- Job: hold two round steel deck plates apart, parallel, in the base of an indoor serving robot. The same post serves both storeys.
- Datum: the post's axis, upright. The plates' facing surfaces are 109 mm apart.
- Each plate is 4 mm thick and has a 6.6 mm hole on the axis. At two posts a 4 mm bracket lies on the upper plate, which makes 8 mm.
- Load: up to 500 N along the axis when the robot is about to tip, and 20 N sideways when it brakes.
- Dry interior, 15 to 35 °C. The robot's mass counts.
- 28,800 a year, twelve to a robot.

At 28,800 a year this should be a bar job with one program for both ends. I take 16 mm drawn 6061-T6, sawn, then faced to 109 mm, chamfered 0.5 mm and tapped. Both ends are alike, so it cannot go in upside down.

The 6.6 mm holes call for M6. One screw length, 16 mm, enters 12 mm through a bare plate and 8 mm where the bracket lies on it. I tap 15 mm deep, so it never bottoms.

Strength is no issue: 500 N on the 173 mm² round the thread is 3 MPa, and 20 N sideways adds about as much. The diameter is there for a broad face that stands the plates square, with 5 mm of wall round the thread. Steel would do the same job at nearly three times the weight, about 1.3 kg more per robot.

The part in OpenSCAD (millimetres):

```openscad
// Post.

$fn = 96;

PITCH = [[3, 0.5], [4, 0.7], [5, 0.8], [6, 1], [8, 1.25]];  // ISO 261 coarse
LEAD_IN = 0.5;
BOTTOM_Z = 70;
BOTTOM_T = 4;
DECK_Z = 183;
BOTTOM_TOP = BOTTOM_Z + BOTTOM_T;
POST_D = 16;
POST_L = DECK_Z - BOTTOM_TOP;
POST_THREAD = 15;
eps = 0.01;

// A solid of revolution about z, from its outline as [diameter, z].
module turned(points) {
    rotate_extrude()
        polygon([for (p = points) [p[0] / 2, p[1]]]);
}

// A blind tapped hole along -z, drilled 2.5 pitches deeper.
module tapped_hole(size, depth) {
    pitch = lookup(size, PITCH);
    core = size - pitch;
    bottom = -depth - 2.5 * pitch;
    turned([
        [0, eps], [size, eps], [size, -depth],
        [core, -depth], [core, bottom], [0, bottom - 0.3 * core]
    ]);
}

module post() {
    difference() {
        turned([
            [0, 0], [POST_D - 2 * LEAD_IN, 0], [POST_D, LEAD_IN],
            [POST_D, POST_L - LEAD_IN], [POST_D - 2 * LEAD_IN, POST_L], [0, POST_L]
        ]);
        rotate([180, 0, 0])
            tapped_hole(6, POST_THREAD);
        translate([0, 0, POST_L])
            tapped_hole(6, POST_THREAD);
    }
}

post();
```
